Thin guide tubes and a ceramic funnel lead a cord along a bench. Each has a 6 mm shank and is glued into a stand. Please design that stand; one pattern should do for all six places on a machine, 72 a year.

The cord runs level, 130 mm above the bench plate. The stand is screwed from below with two M6 through the 15 mm plate. These holes are 36 mm apart on a line square to the cord, and the middle between them lies 25 mm to one side of the cord. At the tightest place, neighbours leave only 14 mm along the cord. The feed can pull with 40 N if the cord snags. The shank must sit square to the stand without adjustment.

With 14 mm of room along the cord, the stand has to be a plate on edge. I take 12 mm aluminium, which leaves 1 mm on each side and still has 3 mm of metal beside an M6 thread in its lower edge.

The plate is 66 mm wide and 138 mm high, centred on its screws. That puts the shank hole 25 mm off the middle and 8 mm from both the side and the top, with about 5 mm of wall around it. The hole is 6.1 mm, so 0.05 mm all round is left for glue, and its 12 mm length keeps the shank square.

I mill the outline and drill the hole from the same setting, because its height above the foot sets the cord line. A 40 N snag at 130 mm bends the foot with 5.2 N m, or about 3 MPa. The M6 threads are 14 mm deep.

The part in FreeCAD (millimetres):

```python
"""Guide stand."""

import FreeCAD as App
import Part
from FreeCAD import Vector

X, Y, Z = Vector(1, 0, 0), Vector(0, 1, 0), Vector(0, 0, 1)

PITCH = {3: 0.5, 4: 0.7, 5: 0.8, 6: 1, 8: 1.25, 10: 1.5, 12: 1.75, 16: 2, 20: 2.5}  # ISO 261 coarse
UPRIGHT_T = 12
UPRIGHT_SCREWS = [(-18, 0), (18, 0)]
CORD_Z = 130
GUIDE_D = 6
GUIDE_OFFSET = 25


def tapped(shape, m, points, depth):
    """Blind threads, with the tap drill three pitches deeper."""
    for x, y in points:
        shape = shape.cut(Part.makeCylinder(m / 2, depth, Vector(x, y, 0), Z))
        shape = shape.cut(Part.makeCylinder((m - PITCH[m]) / 2, depth + 3 * PITCH[m], Vector(x, y, 0), Z))
    return shape


def upright(half_width, height, d, points):
    """A plate that stands on edge, screwed from under the top plate."""
    p = Part.makeBox(2 * half_width, UPRIGHT_T, height, Vector(-half_width, -UPRIGHT_T / 2, 0))
    for x, z in points:
        p = p.cut(Part.makeCylinder(d / 2, UPRIGHT_T + 2, Vector(x, -UPRIGHT_T / 2 - 1, z), Y))
    return tapped(p, 6, UPRIGHT_SCREWS, 14)


result = upright(GUIDE_OFFSET + 8, CORD_Z + 8, GUIDE_D + 0.1, [(GUIDE_OFFSET, CORD_Z)])
Part.show(result)
```
